- The removable nose of a hand-held pipette filler. It carries a rubber pipette adapter and clamps it against a disc filter. Users take it off by hand to change the filter.
- All on one axis, measured down from the underside of the housing's ring, which is 42.6 mm across:
  - male thread 36 x 2 mm, reaching down to 6.5 mm
  - filter, 29 mm across, from 5.5 to 10.5 mm
  - adapter, a 14 mm tube ending at 61.5 mm, flush with the nose's tip. Its fins grow from 16.3 mm across at 59.5 mm to 26.1 mm at 15 mm.
- Tightening torque about 0.35 N m, by estimate. Pulling out a pipette drags the adapter toward the tip with about 17 N.
- A finger must reach the adapter's end to push it out.
- Wetted by samples after overfilling; steamed at 121 °C for 20 minutes. Falls from 0.9 m with the 200 g product.
- Yearly need: 20,000.

Steam at 121 °C, samples and falls suit polypropylene, and 20,000 a year pays for an injection mould with an unscrewing core.

The collar is 41.6 mm across, just inside the housing's ring, and clears the 29 mm filter. Its 36 x 2 mm thread runs right down to the collar's floor, 11 mm below the ring, so that the core can unscrew. About three turns engage.

At the collar's rim, 0.35 N m asks for 0.35 / 0.0208 = 17 N from the fingers. Eighteen flutes, 0.5 mm deep, give them hold. The flutes run out at the collar's lower face, so the cavity slides off over the tip.

Below the collar the cone narrows to 19.8 mm at the tip with a 2 mm wall, and its bore follows the adapter's fins. The end wall has a 13.9 mm hole. That leaves a ledge just over 1 mm wide, which holds the lowest fin when a pipette is pulled, yet a finger can push the adapter out through the hole.

CAD program (build123d, mm):

```python
"""Nose cone."""

from build123d import *

WALL = 2
DRAFT = 0.6
PLAY = 0.1
COLLAR_R, COLLAR_H, CONE_R, TIP_R, CONE_L, TIP_HOLE = 20.8, 13, 15.2, 9.9, 61.5, 13.9
FLUTES, FLUTE_W, FLUTE_DEPTH, FLUTE_TOP = 18, 3.1, 0.5, -2.7
THREAD_D = 36


def cone_bore(z):
    """The nose cone's inside radius."""
    return TIP_R - WALL + (z + CONE_L) * (CONE_R - TIP_R) / (CONE_L - COLLAR_H)


step, tip = WALL - COLLAR_H, WALL - CONE_L
with BuildPart() as cone:
    with BuildSketch(Plane.XZ) as section:
        Polygon((TIP_HOLE / 2, -CONE_L), (TIP_R, -CONE_L), (CONE_R, -COLLAR_H), (COLLAR_R - 0.2, -COLLAR_H), (COLLAR_R, -PLAY), (THREAD_D / 2, -PLAY),
                (THREAD_D / 2, step), (cone_bore(step), step), (cone_bore(tip), tip), (TIP_HOLE / 2, tip), align=None)
        fillet([v for v in section.vertices() if round(v.X, 1) in (TIP_R, round(COLLAR_R - 0.2, 1))], 1.5)
        fillet([v for v in section.vertices() if round(v.X, 1) == CONE_R or round(v.Y) == step and v.X < COLLAR_R - WALL], 0.6)
    revolve()
    with BuildSketch(Plane.XY.offset(-COLLAR_H)):
        with PolarLocations(COLLAR_R - 0.2 - FLUTE_DEPTH, FLUTES, start_angle=180 / FLUTES):
            Rectangle(2, FLUTE_W, align=(Align.MIN, Align.CENTER))
    extrude(amount=COLLAR_H + FLUTE_TOP, taper=DRAFT, mode=Mode.SUBTRACT)

result = cone.part
```
